Cover of a vehicle hull; it carries equipment. Datum: hull centre, front at -y.

- Rim: 670 x 1,244 outside, 606 x 1,176 inside. M5 screws at x ±317, y 0, ±172, ±344, ±516; and y ±603, x 0, ±200.
- M12 lifting threads below: (±288,±545).
- Hatch 416 x 364 at (92,-56), over a hand opening. Its M6 screws: x -102, 92, 286; y -224, -56, 112; none central.
- Battery straps, M6: x -185, 25; y 147, 383.
- M20 glands: (160,-470), (-52,-345). Grommet 40: (-210,88). Button 22: (-200,-500).
- M4: (0,-406), (0,-494), (-110,-251), (-110,-369), (20,-250), (20,-350); x -299, -151 with y -150, 116.
- M3: (-220,-81), (-220,-129); x -255, -185 with y -60, 40.
- Load: 17 kg of batteries, 50 kg on the hatch. Four cross ribs get welded underneath.
- Rain. 30 a year.

Most of this piece is a hole pattern, so it is one laser-cut sheet of 5052, which also takes the welded ribs. With those ribs carrying the load across, 4 mm is enough to hold the equipment's threads: an M4 gets nearly six turns.

M6 threads under straps and hatch are loaded harder and opened often. Their twelve holes are 8.7 mm instead, for blind clinch nuts, which also keep rain out.

The sheet is 654 x 1,226 mm with 18 mm corners. That keeps its edge 8 to 9 mm inside the rim's, where rubble is less likely to catch it.

The opening is 364 x 296 mm. It leaves a land 26 mm wide at the sides and 34 mm at front and rear for the hatch's seal and screws.

Holes at the lifting points are 13 mm, so eye bolts pull on the hull's threads and not on the lid. Drilling and tapping follow the ribs' welding.

The part in FreeCAD (millimetres):

```python
"""Lid."""

import math
import FreeCAD as App
import Part
from FreeCAD import Vector

TUB_X = 308
WALL = 5
INSIDE_X = TUB_X - WALL
LIFT_BLOCK = (30, 30, 36)
LIFT_Y = 545
LID = 4
LID_X, LID_Y, LID_CORNER = 327, 613, 18
LID_SCREWS = [(s * 317, k * 172) for s in (-1, 1) for k in range(-3, 4)] + [(k * 200, e * 603) for e in (-1, 1) for k in (-1, 0, 1)]
HATCH_AT = (92, -56)
HATCH_SIZE = (416, 364)
HATCH_OPENING = (364, 296)
HATCH_SCREW_EDGE = 14
PACKS_X = (-185, 25)
PACK_Y = 265
STRAP_SCREW, CLINCH_HOLE = 118, 8.7
CONSOLE_AT = (-225, 0)
EAR_REACH = 74
EARS_AT = (-150, 116)
CONSOLE_SCREWS = [(s * EAR_REACH, y) for s in (-1, 1) for y in EARS_AT]
PANEL_HOLE = 22.3
BOARD_AT = (-220, -10)
BOARD_HOLES = [(s * 35, e * 50) for s in (-1, 1) for e in (-1, 1)]
GROMMET_AT, GROMMET_HOLE, STOP_AT, GLANDS, GLAND_D = (-210, 88), 40, (-200, -500), [(160, -470), (-52, -345)], 20
DECK_UNITS = {"Isolator": ((68, 68, 48), 44, 4, [(0, -450, 0)]), "Main fuse": ((44, 100, 42), 59, 4, [(-110, -310, 0)]),
              "Receiver": ((56, 84, 34), 50, 4, [(20, -300, 0)]), "Inertial sensor": ((36, 36, 14), 24, 3, [(-220, -105, 0)])}
CLEAR = {3: 3.4, 4: 4.5, 5: 5.5, 6: 6.6, 8: 9, 10: 11, 12: 13}


def polar(r, degrees):
    return r * math.cos(math.radians(degrees)), r * math.sin(math.radians(degrees))


def circle_of(count, d, start=0):
    return [polar(d / 2, start + 360 * k / count) for k in range(count)]


def shifted(points, by):
    return [(x + by[0], y + by[1]) for x, y in points]


def holes(points, d):
    return [Part.makeCylinder(d / 2, LID + 2, Vector(x, y, -1)) for x, y in points]


def rounded_block(size_x, size_y, height, radius, at):
    """Block centred on at in x and y, with rounded upright edges."""
    x, y, z = at
    block = Part.makeBox(size_x, size_y, height, Vector(x - size_x / 2, y - size_y / 2, z))
    upright = [e for e in block.Edges if e.BoundBox.ZLength > height / 2]
    return block.makeFillet(radius, upright)


def unit_screws(units):
    """Thread and place of each screw that holds a unit."""
    return [(d, at) for _, reach, d, places in units.values() for x, y, turn in places for at in shifted(circle_of(2, 2 * reach, 90 + turn), (x, y))]


STRAP_SCREWS = [(x, PACK_Y + e * STRAP_SCREW) for x in PACKS_X for e in (-1, 1)]
LID_THREADS = unit_screws(DECK_UNITS) + [(3, at) for at in shifted(BOARD_HOLES, BOARD_AT)] + [(4, at) for at in shifted(CONSOLE_SCREWS, CONSOLE_AT)]
LIFT_POINTS = [(s * (INSIDE_X - LIFT_BLOCK[0] / 2), e * LIFT_Y) for s in (-1, 1) for e in (-1, 1)]
HATCH_HOLES = [(s * (HATCH_SIZE[0] / 2 - HATCH_SCREW_EDGE), e * (HATCH_SIZE[1] / 2 - HATCH_SCREW_EDGE)) for s in (-1, 0, 1) for e in (-1, 0, 1) if s or e]
HATCH_SCREWS = shifted(HATCH_HOLES, HATCH_AT)

lid = rounded_block(2 * LID_X, 2 * LID_Y, LID, LID_CORNER, (0, 0, 0))
cutters = holes(LID_SCREWS, CLEAR[5])
cutters += holes(LIFT_POINTS, CLEAR[12])
cutters += holes(STRAP_SCREWS + HATCH_SCREWS, CLINCH_HOLE)
cutters.append(rounded_block(*HATCH_OPENING, LID + 2, 12, (*HATCH_AT, -1)))
cutters += holes(GLANDS, GLAND_D + 0.3)  # EN 62444, M20
cutters += holes([GROMMET_AT], GROMMET_HOLE)
cutters += holes([STOP_AT], PANEL_HOLE)
for d, at in LID_THREADS:
    cutters += holes([at], d)

result = lid.cut(cutters)
Part.show(result)
```
